A propeller motor has to stand on the deck of a toy car, and this piece holds it. Datum: midpoint between two fixing screws on the deck's top, x rearward, z up.

The screws are 2.3 mm self-tappers that come up from below at y = ±2.5 and reach 5.8 mm above the deck, the last 1.2 mm a blunt tip. The deck ends at x = 5.

The motor is a steel can, 24.4 mm across and 12.3 mm long. Its axis lies along x at z = 21.5, its front rim at x = −2.6. The front cover has a central boss; two leads leave at the rim, 20° above level on the +y side, in a slot 2.6 mm wide. The shaft points rearward.

In a wall hit the motor pushes forward with 16 N. A child's pull of 5 N rearward must not free it, yet it goes in by hand without tools. Blades turn from x = 14, and a panel ends at x = −18. Sun, up to 50 °C. 50,000 a year; the tool may have one slide.

The large force pushes forward, so the motor enters from behind and stops on a lip, 0.9 mm thick with a 23 mm bore. Friction then has to resist the child's pull.

ABS is stiff and springy enough for the open arms. They rise 8 mm above the axis and close to about 18 mm, so the can cannot lift out. A rib in each arm, at 23.85 mm across, makes the can spread the arms and presses it onto two lower ribs at 24.3 mm. I estimate 8 N of hold, to be tested. A notch in the lip takes the leads and sets the motor's roll.

The wall hit tips the clip about its front edge, 3.5 mm ahead of the screws: 16 × 21.5 / 3.5 = 98 N on two. They bite in 1.8 mm pilots in a solid block at the front of a middle column.

The injection mould opens along the motor axis. Deep pockets leave walls of about 1.4 mm, and the one slide forms the flat sole and the pilots.

The part in build123d (millimetres):

```python
"""Motor clip. The motor's axis is z, the front face z = 0, and +y is up."""

from math import radians, tan
from build123d import *

DRAFT = 1  # degrees, on moulded walls
LEAD_IN = 0.3  # chamfer on the lip's bore and the cradle's mouth
GRID = 5
SCREW_D = 2.3
MOTOR_D = 24.4
LEAD_NOTCH_W, LEAD_NOTCH_DEPTH = 2.6, 1.5
MOTOR_ROLL = 20  # the leads leave this far above level, on the +x side, which is the car's +y
CLIP_W, CLIP_DEPTH, CLIP_AXIS_H, CLIP_ARM_H, CLIP_ARM_R = 28, 12.5, 21.5, 8, 2
CLIP_EDGE_R, CLIP_SEAM = 0.5, 0.1  # the rear half stands this much proud at the parting line
CLIP_BORE_D, CLIP_SEAT_L = 24.3, 2.9  # grips the 24.4 mm can of a 300-size motor
CLIP_LIP_D, CLIP_LIP_T = 23, 0.9  # the can's rim stops on this lip, which takes the thrust and a bump against a wall
CLIP_GRIP_D, CLIP_RIB_ANGLE = 23.85, 30  # over a rib inside each arm, by which the can spreads the arms
CLIP_BED_ANGLE = -50  # two level ribs carry the seat on through the drafted part of the cradle
CLIP_RIB_ARC, CLIP_RIB_L = 5, 8  # degrees wide, and the straight length ahead of the ramp
CLIP_WALL, CLIP_COLUMN_W, CLIP_POCKET_H, CLIP_POCKET_R = 1.4, 9.6, 12.8, 0.4
CLIP_POCKET_DEPTH = CLIP_DEPTH - CLIP_WALL
CLIP_SCREW_BACK, CLIP_PILOT_D, CLIP_PILOT_L = 3.5, 1.8, 7
CLIP_BACK_POCKET_DEPTH = 6.6
SLOPE = tan(radians(DRAFT))
UP = (Align.CENTER, Align.CENTER, Align.MIN)


def drafted(outline, depth):
    """An outline on z = 0, raised to a body that narrows upward by the mould's draft."""
    with BuildPart() as body:
        extrude(outline, depth, dir=(0, 0, 1))
        draft(body.faces().filter_by(Plane.XY, reverse=True), Plane.XY, DRAFT)
    return body.part


def side_pockets():
    """Two deep pockets in the front, under the cradle and either side of the screw column."""
    floor = CLIP_WALL - CLIP_AXIS_H
    with BuildSketch() as outline:
        with Locations((0, floor)):
            Rectangle(CLIP_W - 2 * CLIP_WALL, CLIP_POCKET_H, align=(Align.CENTER, Align.MIN))
            Rectangle(CLIP_COLUMN_W, CLIP_POCKET_H, align=(Align.CENTER, Align.MIN), mode=Mode.SUBTRACT)
        Circle(MOTOR_D / 2 + CLIP_WALL, mode=Mode.SUBTRACT)
        fillet(outline.vertices(), CLIP_POCKET_R)
    with BuildPart() as pockets:
        for side in outline.faces():
            add(drafted(side, CLIP_POCKET_DEPTH))
    return pockets.part


def back_pocket():
    """Cores the screw column out from behind."""
    with BuildSketch() as outline:
        with Locations((0, CLIP_WALL - CLIP_AXIS_H)):
            Rectangle(CLIP_COLUMN_W - 2 * CLIP_WALL, CLIP_POCKET_H, align=(Align.CENTER, Align.MIN))
        Circle(MOTOR_D / 2 + CLIP_WALL, mode=Mode.SUBTRACT)
        fillet(outline.vertices(), CLIP_POCKET_R)
    with BuildPart() as pocket:
        with Locations(Pos(0, 0, CLIP_DEPTH) * Rot(0, 180, 0)):
            add(drafted(outline.sketch, CLIP_BACK_POCKET_DEPTH))
    return pocket.part


def clip_half(proud):
    """One half of cradle and pedestal, drafted away from the parting line on z = 0."""
    width = CLIP_W + 2 * proud
    with BuildSketch() as outline:
        Circle(width / 2)
        Rectangle(width, CLIP_AXIS_H + 1, align=(Align.CENTER, Align.MAX))
        with Locations((0, CLIP_ARM_H + proud)):
            Rectangle(width, width, align=(Align.CENTER, Align.MIN), mode=Mode.SUBTRACT)
        fillet(outline.vertices().group_by(Axis.Y)[-1], CLIP_ARM_R + proud)
    with BuildPart() as half:
        add(drafted(outline.sketch, CLIP_DEPTH / 2))
        fillet(half.edges().group_by(Axis.Z)[-1], CLIP_EDGE_R)
    return half.part


def cradle_section(diameter, straight):
    """Half section of the room for the motor, which goes in from behind: lip, straight seat, ramp and lead-in."""
    mouth, lip = CLIP_BORE_D / 2 + (CLIP_DEPTH - CLIP_LIP_T - CLIP_SEAT_L) * SLOPE, CLIP_LIP_D / 2
    with BuildSketch(Plane.XZ) as section:
        Polygon((0, 0), (lip + LEAD_IN, 0), (lip, LEAD_IN), (lip, CLIP_LIP_T), (diameter / 2, CLIP_LIP_T), (diameter / 2, CLIP_LIP_T + straight),
                (mouth, CLIP_DEPTH - LEAD_IN), (mouth + LEAD_IN, CLIP_DEPTH), (0, CLIP_DEPTH), align=None)
    return section.sketch


def cradle():
    """The room for the motor, less its four ribs, with a notch in the lip in which the leads lie."""
    bore = cradle_section(CLIP_BORE_D, CLIP_SEAT_L)
    with BuildPart() as room:
        revolve(bore, Axis.Z)
        for diameter, angle in ((CLIP_GRIP_D, CLIP_RIB_ANGLE), (CLIP_BORE_D, CLIP_BED_ANGLE)):
            rib = bore - cradle_section(diameter, CLIP_RIB_L)
            for turn in (angle, 180 - angle):
                revolve(Rot(0, 0, turn - CLIP_RIB_ARC / 2) * rib, Axis.Z, CLIP_RIB_ARC, mode=Mode.SUBTRACT)
        with BuildSketch():
            with PolarLocations(CLIP_LIP_D / 2, 1, MOTOR_ROLL):
                Rectangle(2 * LEAD_NOTCH_DEPTH, LEAD_NOTCH_W)
            Circle(CLIP_BORE_D / 2, mode=Mode.INTERSECT)
        extrude(amount=CLIP_LIP_T)
    return room.part


def clip_body():
    """Cradle and pedestal, parted halfway along the motor. The sole stays flat."""
    with BuildPart() as body:
        with Locations((0, 0, CLIP_DEPTH / 2)):
            add(clip_half(0), rotation=(0, 180, 0))
            add(clip_half(CLIP_SEAM))
        add(cradle(), mode=Mode.SUBTRACT)
        split(bisect_by=Plane.XZ.offset(CLIP_AXIS_H), keep=Keep.BOTTOM)
    return body.part


def clip_pilots():
    with BuildPart() as pilots:
        with Locations(Plane(origin=(0, -CLIP_AXIS_H, CLIP_SCREW_BACK), x_dir=(1, 0, 0), z_dir=(0, 1, 0))):
            with GridLocations(GRID, 0, 2, 1):
                Cylinder(CLIP_PILOT_D / 2, CLIP_PILOT_L, align=UP)
                Cone(SCREW_D / 2 + 0.1, CLIP_PILOT_D / 2, 0.5, align=UP)
    return pilots.part


with BuildPart() as clip:
    add(clip_body())
    add(side_pockets(), mode=Mode.SUBTRACT)
    add(back_pocket(), mode=Mode.SUBTRACT)
    add(clip_pilots(), mode=Mode.SUBTRACT)

result = clip.part
```
